We need a holder for the small distance sensors that warn a lobby robot of stairs. It hangs under a flat steel base plate, 7.94 mm thick.

Datum: a point on the plate's underside, above the sensor. The sensor's mounting face is centred 11.9 mm below the plate and 1.4 mm inboard of the datum. The sensor must look outward, 12 degrees below level, under a cover whose edge is 6 mm below the plate.

The plate has two 3.4 mm holes, 16 mm apart, 12.5 mm outboard of the datum. Screws come down through them from above.

The sensor weighs 2 g. Its ears measure 29 × 7 mm, with 3.2 mm holes 22 mm apart; its body, 14 × 10 mm, stands 7.5 mm forward. The lead leaves from the middle of its back.

Expect dust and mop water. 1,500 a year.

The angle is what matters, because it sets where the sensor meets the floor; the load is nothing. One bend does it: a foot against the plate, and a leg bent down 78 degrees, so that its outer face looks 12 degrees below level.

I use 1.9 mm DC01 sheet, laser cut, bent, tumbled and zinc plated against mop water. Sheet this thick takes M3 threads directly, nearly four turns at 0.5 mm pitch, enough for a 2 g sensor and a bracket this light. So there are no loose nuts under the robot: two threads in the foot, two in the leg.

The piece is 32 mm wide, 1.5 mm beyond the ears at each side. The leg runs 17 mm from the corner, with the sensor centred at 11 mm, clear of the 1.9 mm inside bend. A 5 mm hole behind the sensor lets its lead out.

The model, in build123d:

```python
"""Drop bracket."""

import math
from build123d import *

SHEET = 1.9  # thickness of the steel
BEND_R = 1.9
DROP_BEND, DROP_W, DROP_FOOT, DROP_LEG, DROP_AT = 78, 32, 19, 17, 11
DROP_EARS = [(-11, 0), (11, 0)]
DROP_FEET = [(-8, -12.5), (8, -12.5)]
DROP_LEAD_HOLE = 5
DROP_FACE = Pos(0, 0, -SHEET / 2) * Rot(-DROP_BEND, 0, 0) * Pos(0, DROP_AT, -SHEET / 2)


def holes(*groups):
    """A sketch of round holes from (diameter, centres) groups."""
    with BuildSketch() as sketch:
        for d, centres in groups:
            with Locations(*centres):
                Circle(d / 2)
    return sketch.sketch


def bent(*points, radius=BEND_R, thickness=SHEET):
    """The section of bent sheet along a centre line."""
    with BuildSketch() as section_:
        with BuildLine():
            FilletPolyline(*points, radius=radius + thickness / 2)
        trace(line_width=thickness)
    return section_.sketch


bend = math.radians(DROP_BEND)
with BuildPart() as bracket:
    with BuildSketch(Plane.YZ):
        add(bent((-DROP_FOOT, -SHEET / 2), (0, -SHEET / 2), (DROP_LEG * math.cos(bend), -SHEET / 2 - DROP_LEG * math.sin(bend))))
    extrude(amount=DROP_W / 2, both=True)
    with BuildSketch(Plane.XY.offset(-SHEET)):
        add(holes((3, DROP_FEET)))
    with BuildSketch(Plane(DROP_FACE)):
        add(holes((3, DROP_EARS), (DROP_LEAD_HOLE, [(0, 0)])))
    extrude(amount=SHEET, mode=Mode.SUBTRACT)

result = bracket.part
```
